Before a vial is heated, a small motor turns it in front of a bar-code reader. We need the holder that sits on the motor's shaft. Heights are from the motor's mounting face.

- Shaft: 4 mm, with a flat 0.5 mm deep from height 3 up; it ends at 8.5.
- The motor hangs under a deck whose top is at height 2. A ring on the deck, 33.5 mm inside, reaches 3.5.
- Vials are 22.4 to 23.1 mm across and weigh up to 50 g. A gripper lowers them from above and may be 1.5 mm off centre.
- Labels begin 15 mm above the vial's foot and must stay visible.
- 60 rpm, 0.05 N m; the vial should not wobble out of the reader's view.
- It must come off for cleaning; solvent drips are likely.
- Quantity: 800 a year.

A vial that runs true needs shaft bore and pocket on one axis, so the cup is turned from 6061 aluminium with both made in one chucking.

The pocket is 23.4 mm across: 0.15 mm of play per side for the largest vial and 0.5 mm for the smallest. Its mouth opens to 26.4 mm over the last 2 mm, which catches the largest vial up to 1.65 mm off centre. The rim stands only 13 mm above the pocket's floor, so the label stays bare.

The floor is at height 10, 1.5 mm above the shaft's end, and the vial can't stand on the shaft. Below it is a disc, 32 mm across, with the shaft's bore right through it. It turns inside the deck's ring with 0.75 mm all round and starts 0.5 mm above the deck.

An M3 thread runs in from the disc's edge at height 5.7. Its set screw bears on the shaft's flat, carries the 0.05 N m and lets the cup be pulled off for cleaning.

Left open at the pocket's floor, the bore would let solvent drips run down the shaft to the motor's bearing. So an aluminium plug, 6 mm across and 1 mm thick, closes it. The plug is fixed flush in a seat turned in the floor, with retaining compound all round. Its underside, at height 9, clears the shaft's end by 0.5 mm; a floor at height 9 would leave only 0.5 mm for plug and gap together. Bore, seat and pocket are all made in one chucking, which a blind bore from below would not allow.

The model, in build123d:

```python
"""Spinner cup. Its origin is on its motor's face."""

from build123d import *

SPINNER_SHAFT = 4
SPINNER_LOCK_Z = 5.7


def facing(at, way, x_dir=None):
    return Location(Plane(origin=at, x_dir=x_dir, z_dir=way))


UP, RIGHT = (0, 0, 1), (1, 0, 0)
CUT = Mode.SUBTRACT


def rods(points, way, d, length, mode=Mode.ADD, end_d=None):
    """Cylinders from each point along way; with end_d, drafted cones."""
    with Locations(*[facing(p, way) for p in points]):
        if end_d:
            Cone(d / 2, end_d / 2, length, align=(Align.CENTER, Align.CENTER, Align.MIN), mode=mode)
        else:
            Cylinder(d / 2, length, align=(Align.CENTER, Align.CENTER, Align.MIN), mode=mode)


def lathe_body(points):
    """The solid whose half section about z runs through the (radius, z) points."""
    with BuildPart() as body:
        with BuildSketch(Plane.XZ):
            Polygon(*points, align=None)
        revolve(axis=Axis.Z)
    return body.part


SPINNER_FLOOR = 10  # the low cup leaves the label bare
PLUG_D, PLUG_T, PLUG_SEAT = 6, 1, 6.03  # the seat has room for retaining compound
PLUG_Z = SPINNER_FLOOR - PLUG_T
SPINNER_CUP = [(SPINNER_SHAFT / 2, 2.5), (16, 2.5), (16, SPINNER_FLOOR), (14, SPINNER_FLOOR), (14, 23), (13.2, 23), (11.7, 21), (11.7, SPINNER_FLOOR),
               (PLUG_SEAT / 2, SPINNER_FLOOR), (PLUG_SEAT / 2, PLUG_Z), (SPINNER_SHAFT / 2, PLUG_Z)]

with BuildPart() as cup:
    add(lathe_body(SPINNER_CUP))
    rods([(0, 0, SPINNER_LOCK_Z)], RIGHT, 3, 17, CUT)
    rods([(0, 0, PLUG_Z)], UP, PLUG_D, PLUG_T)  # the plug, a piece of its own, shown bonded in; it keeps solvent off the shaft

result = cup.part
```
